About 4.4 W of heat from a round lamp board, 28 mm in radius, must spread outward into four metal posts in the dome of a drone. The board lies centrally on this part over a thermal pad, held by three 2.2 mm screws on an 18 mm radius at 60, 180 and 300 degrees. The posts, 4 mm across, end under it at x = ±16.2, y = ±28.2 mm and take M2 screws from above. Three masts, 5.6 mm across, pass through on the 18 mm radius at 0, 120 and 240 degrees, and a flat lead 7 mm wide passes at the centre, with the antenna's lead, 1.1 mm thick, 3 mm off the centre beside it. A screwdriver must reach screws below at x = ±28.3, y = ±12.6 mm. The dome's inside radius here is 36.6 mm. The space is sheltered from rain, but two meshed slots in the dome let damp air in; 10,000 a year.

Heat has to travel sideways from under the LEDs to the posts, so I use a flat aluminium disc, stamped from 5052-H32, 0.64 mm thick. I estimate 1.7 K/W from the LEDs to the posts, or 4.4 x 1.7 = 7.5 K, to be tested.

Its radius is 35 mm. The post holes end 33.7 mm from the centre, so 1.3 mm of metal, twice the thickness, remains outside them for clean punching. The dome stays 1.6 mm away.

Each hole has one task. Four of 2.4 mm take the post screws and leave most of each post's end in contact. Three of 2.5 mm take the lamp's screws, three of 6.2 mm clear the masts, and four of 4 mm admit the screwdriver, so the lamp needn't come off to reach the screws below. A 13 mm hole passes both leads.

The bare metal throws stray light back into the dome.

The model, in CadQuery:

```python
"""Heat spreader."""

import math
import cadquery as cq

CLEAR_D = 2.5
SHELL_SCREWS = [(x * 28.3, y * 12.6) for x in (1, -1) for y in (1, -1)]
SINK_FLANGE_W = 36.4
HEAT_POST_D = 4
HEAT_POST_Y = 28.2
RIM_HOLE_D = 2.4
HEAT_POSTS = [(x * (SINK_FLANGE_W - HEAT_POST_D) / 2, y * HEAT_POST_Y) for x in (1, -1) for y in (1, -1)]
LAMP_HOLE_R = 18
LAMP_PILOT_D = 6.2
SPREADER_T = 0.64
SPREADER_BORE_D = 13
SPREADER_R = 35
DRIVER_HOLE_D = 4


def polar(radius, angle):
    return radius * math.cos(math.radians(angle)), radius * math.sin(math.radians(angle))


MASTS = [polar(LAMP_HOLE_R, 120 * k) for k in range(3)]
LAMP_SCREWS = [polar(LAMP_HOLE_R, 60 + 120 * k) for k in range(3)]

result = (
    cq.Workplane("XY")
    .circle(SPREADER_R)
    .circle(SPREADER_BORE_D / 2)
    .extrude(SPREADER_T)
    .faces(">Z")
    .workplane(origin=(0, 0, SPREADER_T))
    .pushPoints(MASTS)
    .hole(LAMP_PILOT_D)
    .pushPoints(LAMP_SCREWS)
    .hole(CLEAR_D)
    # A driver reaches the shell screws through these
    .pushPoints(SHELL_SCREWS)
    .hole(DRIVER_HOLE_D)
    # Its rim is screwed down on the heat posts
    .pushPoints(HEAT_POSTS)
    .hole(RIM_HOLE_D)
)
```
